This plate rides on a lift and carries a telescopic fork slide. Take y rearward from the lift cover's back, z from the fork's top, x to the right from the cover's middle. The cover's back is a 1.5 mm sheet; the slide runs in its window, x = −13 to 27, whose top edge comes down to z = 10 when the lift is up. The lift's carrier lies at x = −6 mm, with four M3 screws on 20 × 20 about y = −19, z = 6, and dowels at y = −19 and −48, z = 14. The fork passes at x = 1; its head, 22 mm wide, stays behind y = −3. A 12 mm rail, 113 mm long, sits at z = −39, centred on y = −7.5, its back at x = −1. A 4 × 10 mm rack, teeth up, runs from y = −20 to 53, its back at z = −31.4 and its left side at x = −2.5; it is held by two M2.5 screws at y = −10 and 44, z = −27.4. Its pinion, 10 mm across, travels with the slide from y = −16, z = −17.4, and reaches x = −3.6 with its screw. A 6 mm buffer pin on the slide, at z = −57, starts at y = −30 and must stop after 65 mm. The motor's plate screws on at y = −49, z = −62 and −54. The slide's home sensor is screwed to the front edge, y = −80, with two M3 at z = −30.5 and −12.5. A sensor 5.5 mm thick, its middle at x = 0, which looks for the mount on the fork, at its thinnest a 4 mm pin, is held by an M2 screw at y = −10, z = 6, and a small circuit board by two M3 posts at y = −75 and −37, z = 27.5. A wall stands at y = 58. The fork's load is 90 N, up or down, at x = 8, y = 162. 40 a year.

Rail, rack, motor and stops all have to agree, so they share one 6 mm plate of 6061, milled mainly from the rail side. An arm reaches back to y = 53, 5 mm short of the wall, under the rail and the rack. The load bends it in its own plane, where it is stiff. At the arm's root, y = −23, counting only the upper band at its thinnest 3.5 mm, the stress is 90 × 185 / (3.5 × 30.5² / 6) = 31 MPa. The load also acts 12 mm beside the thinned plate and twists it, which adds a shear of 3 × 90 × 12 / (30.5 × 3.5²) = 9 MPa. Both are far below the 275 MPa or so at which 6061-T6 yields.

A 1 mm groove locates the rail and a 2.5 mm rebate the rack, so their spacing comes from the machine and not from adjustment. The buffer runs in a closed slot 7 mm wide, whose two ends are the slide's stops.

The fork passes 1 mm from the face, so the carrier's screw heads are sunk 3 mm. The rack's pinion, when drawn back, sits in a notch over the front end of the arm.

CAD program (CadQuery, mm):

```python
"""Saddle. Carries the reach's motor, and on its arm the lower rail and the fixed rack; the slider's buffer runs in its slot"""

import math
import cadquery as cq


def grid(xs, ys, zs):
    return [(x, y, z) for x in xs for y in ys for z in zs]


def rail_holes(guide, length):
    """From the middle of a guide rail."""
    count = int((length - 10) // guide["pitch"]) + 1
    return [(k - (count - 1) / 2) * guide["pitch"] for k in range(count)]


PITCH = {2: 0.4, 2.5: 0.45, 3: 0.5, 4: 0.7, 5: 0.8, 6: 1, 8: 1}
TAP_DRILL = {2: 1.6, 2.5: 2.05, 3: 2.5, 4: 3.3, 8: 7}
CLEARANCE = {2: 2.4, 2.5: 2.9, 3: 3.4, 4: 4.5, 5: 5.5}
COUNTERBORE = 6.35  # for ISO 4762 M3
SHORT_THREAD = 6
LEAD_IN = 0.4
FREE_FIT = 0.02
DOWEL_D = 3
SENSOR_T = 6
SENSOR_EARS = grid((-9,), (0,), (-9, 9))
REACH_TRAVEL = 65
REACH_BEYOND = 1
REACH_OUT = REACH_TRAVEL - REACH_BEYOND
MGN12 = dict(width=12, high=8, pitch=25, sunk=4.5, block=(27, 45.4), over=13, gap=3, holes=(20, 20), thread=3.5)  # long block H, static moment 36 N m
LIFT_RAIL_Y = -19
BLOCK_Z = 6
BLOCK_SCREWS = grid((0,), (LIFT_RAIL_Y - 10, LIFT_RAIL_Y + 10), (BLOCK_Z - 10, BLOCK_Z + 10))
SADDLE_DOWELS = grid((0,), (LIFT_RAIL_Y, -48), (14,))
SADDLE_X, SADDLE_FACE, SADDLE_FRONT, SADDLE_BACK, SADDLE_REAR, SADDLE_TOP, SADDLE_BOTTOM, SADDLE_SINK = -6, 0, -80, -4.5, 53, 34, -66, 3
SADDLE_NOTCH, SADDLE_ARM, SADDLE_BAND = (-23, -11), -23, -47.5  # the pinion's notch, the top of the arm behind it, and the edge over the motor
REACH_RAIL_Y = -7.5
REACH_RAIL_Z = -39
REACH_RAIL_L = 113
REACH_SEAT = 1
STOP_Y = -30
STOP_Z = -57
STOP_D = 6
REACH_RAIL_X = SADDLE_FACE - REACH_SEAT
REACH_RAIL_SCREWS = [(REACH_RAIL_X, REACH_RAIL_Y - y, REACH_RAIL_Z) for y in rail_holes(MGN12, REACH_RAIL_L)]
REACH_BRACKET_Y = -49
REACH_BRACKET_SCREWS = grid(((SADDLE_X + SADDLE_FACE) / 2,), (REACH_BRACKET_Y,), (-62, -54))
REACH_SENSOR, SENSOR_THREAD = (6, SADDLE_FRONT - SENSOR_T / 2, -21.5), 4.8
REACH_SENSOR_SCREWS = [(REACH_SENSOR[0] + x, SADDLE_FRONT, REACH_SENSOR[2] + z) for x, _, z in SENSOR_EARS]
FORK_SENSOR_T = 5.5
FORK_SENSOR_SCREW = (-FORK_SENSOR_T / 2, -10, 6)  # on the saddle, so that its lead doesn't flex; it sees the mount when the fork is drawn back
JUNCTION_Y = -56
JUNCTION_Z = 21
JUNCTION_HOLES = grid((-19, 19), (6.5,), (0,))
JUNCTION_POSTS = [(SADDLE_FACE, JUNCTION_Y + u, JUNCTION_Z + v) for u, v, _ in JUNCTION_HOLES]
FORK_T = 3.42
SLIDER_IN = 7
MODULE = 0.5
PINION_TEETH = 18
RACK_H = 10
RACK_TEETH = 46
RACK_SPARE = 3
RACK_SEAT = 2.5
TOOTH_PITCH, PINION_R = math.pi * MODULE, MODULE * PINION_TEETH / 2
PINION = (SLIDER_IN, -16, -FORK_T - RACK_H + MODULE - PINION_R)
FIXED_RACK = (SADDLE_FACE - RACK_SEAT, PINION[1] + REACH_OUT - (RACK_TEETH - RACK_SPARE) * TOOTH_PITCH, PINION[2] - PINION_R + MODULE - RACK_H)  # its left front corner, on its back
FIXED_RACK_SCREWS = grid((SADDLE_X,), (-10, 44), (FIXED_RACK[2] + 4,))

thick, (notch_y, notch_z), heel = SADDLE_FACE - SADDLE_X, SADDLE_NOTCH, STOP_Y + REACH_TRAVEL + 8


def side_plane(x, y=0, z=0):
    """y to the right and z up, at this x."""
    return cq.Workplane("YZ", origin=(x, y, z))


def rectangle(x, y0, y1, z0, z1, radius):
    """A pocket with round corners, open to the right of this x."""
    return side_plane(x, (y0 + y1) / 2, (z0 + z1) / 2).rect(y1 - y0, z1 - z0).extrude(thick).edges("|X").fillet(radius)


def slot(x, y0, y1, z, width):
    """Between the centres of its ends."""
    return side_plane(x, (y0 + y1) / 2, z).slot2D(y1 - y0 + width, width).extrude(thick)


def drilled_depth(size, depth):
    return depth + 3 * PITCH[size]


def tapped(size, depth):
    """Runs to the back from the origin."""
    drill, bottom = TAP_DRILL[size] / 2, drilled_depth(size, depth)
    tip = bottom + drill / math.tan(math.radians(59))
    profile = [(0, 0), (size / 2, 0), (size / 2, depth), (drill, depth), (drill, bottom), (0, tip)]
    return cq.Workplane("XY").polyline(profile).close().revolve(360, (0, 0), (0, 1))


def reach_rail_groove():
    groove = MGN12["width"] / 2 + 0.05
    return rectangle(REACH_RAIL_X, REACH_RAIL_Y - REACH_RAIL_L / 2 - 5, SADDLE_REAR + 5, REACH_RAIL_Z - groove, REACH_RAIL_Z + groove, 4)


def rack_rebate():
    x, y, z = FIXED_RACK
    return rectangle(x, y - 5, SADDLE_REAR + 5, z, SADDLE_ARM + 5, 4)


def sensor_groove():
    x, y, z = FORK_SENSOR_SCREW
    return slot(x, y - 15, y + 9, z, FORK_SENSOR_T + 0.1)


def on_side(points):
    return [(y, z) for _, y, z in points]


# (y, z, corner radius)
corners = [(SADDLE_REAR, SADDLE_BAND, 2), (SADDLE_REAR, SADDLE_ARM, 1), (notch_y, SADDLE_ARM, 3), (notch_y, notch_z, 3), (SADDLE_BACK, notch_z, 2), (SADDLE_BACK, SADDLE_TOP, 3),
           (SADDLE_FRONT, SADDLE_TOP, 3), (SADDLE_FRONT, SADDLE_BAND, 2), (REACH_BRACKET_Y, SADDLE_BAND, 1.7), (REACH_BRACKET_Y, SADDLE_BOTTOM, 0), (heel, SADDLE_BOTTOM, 6)]
saddle = side_plane(SADDLE_X).polyline([(y, z) for y, z, _ in corners]).close().extrude(thick)
for y, z, radius in corners:
    if radius:
        saddle = saddle.edges(cq.selectors.NearestToPointSelector((SADDLE_X + thick / 2, y, z))).fillet(radius)

for pocket in (reach_rail_groove(), rack_rebate(), sensor_groove()):
    saddle = saddle.cut(pocket)
saddle = saddle.cut(slot(SADDLE_X, STOP_Y + 0.5, STOP_Y + REACH_TRAVEL - 0.5, STOP_Z, STOP_D + 1))

saddle = (
    saddle.copyWorkplane(side_plane(SADDLE_FACE))
    .pushPoints(on_side(BLOCK_SCREWS)).cboreHole(CLEARANCE[3], COUNTERBORE, SADDLE_SINK)
    .pushPoints(on_side([FORK_SENSOR_SCREW])).hole(2)
    .pushPoints(on_side(REACH_RAIL_SCREWS + JUNCTION_POSTS)).hole(3)
    .pushPoints(on_side(FIXED_RACK_SCREWS)).hole(CLEARANCE[2.5])
)

# the dowels' seats, with a lead-in on the left
dowel_seat = DOWEL_D + FREE_FIT
saddle = (
    saddle.copyWorkplane(cq.Workplane("ZY", origin=(SADDLE_X, 0, 0)))
    .pushPoints([(z, y) for _, y, z in SADDLE_DOWELS])
    .cskHole(dowel_seat, dowel_seat + 2 * LEAD_IN, 90)
)

for point in REACH_BRACKET_SCREWS:
    saddle = saddle.cut(tapped(3, SHORT_THREAD).translate(point))
for point in REACH_SENSOR_SCREWS:
    saddle = saddle.cut(tapped(3, SENSOR_THREAD).translate(point))

result = saddle
```
